A computer on a poultry robot sits in a plastic box with a hinged lid. Design the seal between the two. It must keep out dust, ammonia and low-pressure wash water, and survive being opened for service.

Datum: middle of the box's rim. Box and lid have equal flat rims, 216 × 118 mm outside with 6 mm corners, and 200 × 102 mm inside with 3 mm corners. A piano hinge runs along one long side. On the other, a single hand-tightened screw draws the lid down until two ears meet; the rims are then parallel and 2 mm apart. No screw passes through the rims.

The house is at up to 33 °C. 20 a year.

A hand screw at one point can't press hard, so the seal has to be soft: closed-cell foam, 3 mm thick, squeezed to the 2 mm that the ears leave. That is a third of its height. Solid rubber would hold the lid open at this gap.

The ring is 214 × 116 mm outside, 1 mm in from the box's edge, so that it doesn't catch on hands or on the hinge when the lid moves. Inside it follows the rim, 200 × 102 mm, which leaves a band 7 mm wide. The outer corners are 5 mm and the inner ones 3 mm, in step with the rim.

It is one closed ring, cut by laser from self-adhesive sheet, and stays on the box when the lid opens. With no screws in the rim it needs no holes.

The part in FreeCAD (millimetres):

```python
"""Box gasket."""

import FreeCAD as App
import Part
from FreeCAD import Vector

FOAM_T = 3
BOX_W = 216
BOX_L = 118
BOX_R = 6
BOX_WALL = 3
BOX_RIM = 8


def rounded(size, radius, height):
    box = Part.makeBox(size[0], size[1], height, Vector(-size[0] / 2, -size[1] / 2, 0))
    corners = [e for e in box.Edges if abs(e.Vertexes[0].Z - e.Vertexes[1].Z) > height / 2]
    return box.makeFillet(radius, corners)


def inset(size, by):
    return (size[0] - 2 * by, size[1] - 2 * by)


outer = rounded(inset((BOX_W, BOX_L), 1), BOX_R - 1, FOAM_T)
opening = rounded(inset((BOX_W, BOX_L), BOX_RIM), BOX_R - BOX_WALL, FOAM_T)

result = outer.cut(opening)
Part.show(result)
```
